This arm carries a small round vacuum door from its hinge to its closing screw. Datum: middle of the hinge pin; x towards the door, z backwards, away from the port.

- Pin Ø3.175; its clips stand 18.4 apart. The block between is 15 wide plus two 0.25 washers, with a 4 mm knuckle radius.
- Open stop at 135°: the block's flat outer face, 4.2 beyond the pin, usable to 8 mm portwards.
- Door: 304, Ø44, centre x = 41.8, back at z = 2, pilot Ø4.9 × 2.5.
- Screw: Ø6.35 at x = 71.15; Ø12.7 washer bearing at z = 19. Its clip, 14.6 ahead of that face, must allow 7.6 travel. It must start with the door 1.4° open.
- Port bolts: x = 16.4 and 67.2, y = ±14.7; heads up to Ø12.8, reaching z = 8.
- Loads: 360 N at the screw against the seal; 100 N there against the open stop.
- In air, 150 °C; 500 a year.

Milled 304 bar welds to the door and needs no tooling of its own.

The ears are 1.25 thick and 18.2 over their outer faces, inside the clips. Pushed against the open stop they carry about 960 N, or 121 MPa on the pin's bearing area. The fork's floor is a flat 4.2 from the pin, angled to lie on the block at 135°.

Bolt heads reach in to y = 8.3, where the ears' 9.1 half-width would foul them. So from x = 9 the bar narrows to 13. It is 8 thick; at the Ø5 pilot hole, 360 × 29.35 / 85 mm³ = 124 MPa, ignoring the door's stiffness.

The end is cranked back into a tongue from z = 12 to 19. Its 7 mm thickness gives the screw its 7.6 travel and guides it. The Ø7 hole sits 0.2 outboard, since the ajar door draws it 0.39 inwards. Inside radii of 1.5 and 6.5 suit the cutters.

The part in FreeCAD (millimetres):

```python
"""Arm. The origin is the middle of the hinge pin, but z points towards the port: the brief's z = 2 is -2 here."""

from math import acos, atan2, cos, pi, radians, sin, sqrt, tan
import FreeCAD as App
import Part
from FreeCAD import Vector

FLANGE_T = 12.7
BOLT_CIRCLE = 58.7
SEAT_DEPTH = 7.2
LATCH_X = BOLT_CIRCLE / 2
DOOR_T = 7.5
PILOT_HOLE = 5
BLOCK_W = 15
BLOCK_REACH = 46
HINGE_R = 41.8
PIN_HOLE = 3.25
SHIM_T = 0.25
SIDE_PLAY = 0.1
SWING = 135
EAR_T, EAR_R = 1.25, 5
ARM_T, ARM_L = 8, 78
WAIST_W, WAIST_X, WAIST_R = 13, 9, 1.5  # leaves room for washers and a spanner at M6 or 1/4 inch bolts
TONGUE_T, TONGUE_RISE, RISER_X, RAMP_X, RAMP_ANGLE, CRANK_R = 7, 10, 58, 48, 45, 6.5  # the tongue guides the screw
ARM_HOLE, HOLE_OFFSET = 7, 0.2  # set away from the hinge: the screw starts while the O-ring holds the door ajar
STOP_LEVER = 8  # the fork's floor lies flat on the block's outer face at full swing, to this far from the pin
NOSE_ANGLE = SWING - 90
ARM_HOLE_X = HINGE_R + LATCH_X + HOLE_OFFSET
FORK_W = BLOCK_W + 2 * (SHIM_T + SIDE_PLAY)
ARM_W = FORK_W + 2 * EAR_T
FOOT_Z = FLANGE_T - SEAT_DEPTH - DOOR_T
BACK_Z, TONGUE_Z = FOOT_Z - ARM_T, FOOT_Z - TONGUE_RISE
PAD_Z = TONGUE_Z - TONGUE_T
PAD_X = RAMP_X + (BACK_Z - PAD_Z) / tan(radians(RAMP_ANGLE))
NOSE = App.Rotation(Vector(0, 1, 0), -SWING).multVec(Vector(HINGE_R - BLOCK_REACH, 0, STOP_LEVER))
EAR_ANGLE = atan2(NOSE.z, NOSE.x) - acos(EAR_R / NOSE.Length)
HEEL_X = (EAR_R - BACK_Z * sin(EAR_ANGLE)) / cos(EAR_ANGLE)


def arc_points(centre, radius, *angles):
    """Points on a circle in the XZ plane."""
    return [centre + Vector(radius * cos(a), 0, radius * sin(a)) for a in angles]


# rounded corners of the side profile
ramp_centre = Vector(RAMP_X - CRANK_R * tan(radians(RAMP_ANGLE / 2)), 0, BACK_Z - CRANK_R)
ramp = arc_points(ramp_centre, CRANK_R, pi / 2, pi / 2 - radians(RAMP_ANGLE / 2), pi / 2 - radians(RAMP_ANGLE))

riser_centre = Vector(RISER_X + CRANK_R, 0, TONGUE_Z + CRANK_R)
riser = arc_points(riser_centre, CRANK_R, 3 * pi / 2, 5 * pi / 4, pi)

throat_z = FOOT_Z + CRANK_R
throat_centre = Vector(sqrt((EAR_R + CRANK_R) ** 2 - throat_z ** 2), 0, throat_z)
throat_angle = atan2(throat_centre.z, throat_centre.x)
throat = arc_points(throat_centre, CRANK_R, 3 * pi / 2, (5 * pi / 2 + throat_angle) / 2, pi + throat_angle)

ear = arc_points(Vector(0, 0, 0), EAR_R, throat_angle, pi / 2, EAR_ANGLE)

side = Part.Wire([
    *Part.makePolygon([ear[2], Vector(HEEL_X, 0, BACK_Z), ramp[0]]).Edges,
    Part.Arc(*ramp).toShape(),
    *Part.makePolygon([ramp[2], Vector(PAD_X, 0, PAD_Z), Vector(ARM_L, 0, PAD_Z),
                       Vector(ARM_L, 0, TONGUE_Z), riser[0]]).Edges,
    Part.Arc(*riser).toShape(),
    *Part.makePolygon([riser[2], Vector(RISER_X, 0, FOOT_Z), throat[0]]).Edges,
    Part.Arc(*throat).toShape(),
    Part.Arc(*ear).toShape(),
])
arm = Part.Face(side).translated(Vector(0, -ARM_W / 2, 0)).extrude(Vector(0, ARM_W, 0))

# waist
waist = Part.makeBox(ARM_L, ARM_W, -2 * PAD_Z, Vector(WAIST_X, WAIST_W / 2, PAD_Z))
waist = waist.makeFillet(WAIST_R, [e for e in waist.Edges if e.BoundBox.ZLength > 1])
arm = arm.cut(waist).cut(waist.mirror(Vector(0, 0, 0), Vector(0, 1, 0)))

# fork
fork = Part.makeBox(8 * EAR_R, FORK_W, 3 * EAR_R, Vector(-4 * EAR_R, -FORK_W / 2, 0))
fork_place = App.Placement(NOSE, App.Rotation(Vector(0, 1, 0), -NOSE_ANGLE))
arm = arm.cut(fork.transformed(fork_place.toMatrix()))

# holes
arm = arm.cut(Part.makeCylinder(PIN_HOLE / 2, 2 * ARM_W, Vector(0, -ARM_W, 0), Vector(0, 1, 0)))
arm = arm.cut(Part.makeCylinder(PILOT_HOLE / 2, -2 * PAD_Z, Vector(HINGE_R, 0, 2 * PAD_Z)))
arm = arm.cut(Part.makeCylinder(ARM_HOLE / 2, -2 * PAD_Z, Vector(ARM_HOLE_X, 0, 2 * PAD_Z)))

result = arm
Part.show(result)
```
